To keep a gripper's fingers parallel, each finger has a pair of these parts beside its crank, one in front and one behind. Each turns on two M3 screws 29.5 mm apart, one in the hand and one in the finger, and swings through 87°. In the same plane, the opposite finger's part turns on a screw 10 mm away at the hand end. When the servo stalls on a thin card, each part is pulled with about 60 N. The gripper works in dry classrooms, and 6,000 are needed a year.

The part is a tie bar whose centre distance matters most, because an error there tilts the finger. I laser-cut it from 2 mm aluminium 5052-H32 and ream both pivots to 3.1 mm in one jig, so all the links of a gripper match. Black anodising finishes it.

The eyes are 7 mm across. That leaves nearly 2 mm of metal round each hole, gives the 5.6 mm screw head a full seat, and keeps 3 mm between neighbouring eyes at the hand. Between them the bar narrows to 4 mm, with 2 mm radii into the eyes.

The weakest section is through an eye, (7 - 3.1) x 2 = 7.8 mm², so 60 N gives about 8 MPa. A wider bar would only add weight at the end of the arm.

The model, in OpenSCAD:

```openscad
// Guide link.

$fn = 96;

SHEET = 2;  // thickness
CRANK_L = 29.5;
LINK_W = 4;
LINK_EYE = 7;
PIN_HOLE = 3.1;
NECK_R = 2;  // fillet between bar and eyes
EYES = [[0, 0], [0, CRANK_L]];

// Round discs or holes at the given points.
module circles(diameter, points) {
    for (p = points)
        translate(p)
            circle(d = diameter);
}

module outline() {
    difference() {
        offset(r = -NECK_R)
            offset(delta = NECK_R)
                union() {
                    translate([-LINK_W / 2, 0])
                        square([LINK_W, CRANK_L]);
                    circles(LINK_EYE, EYES);
                }
        circles(PIN_HOLE, EYES);
    }
}

linear_extrude(height = SHEET)
    outline();
```
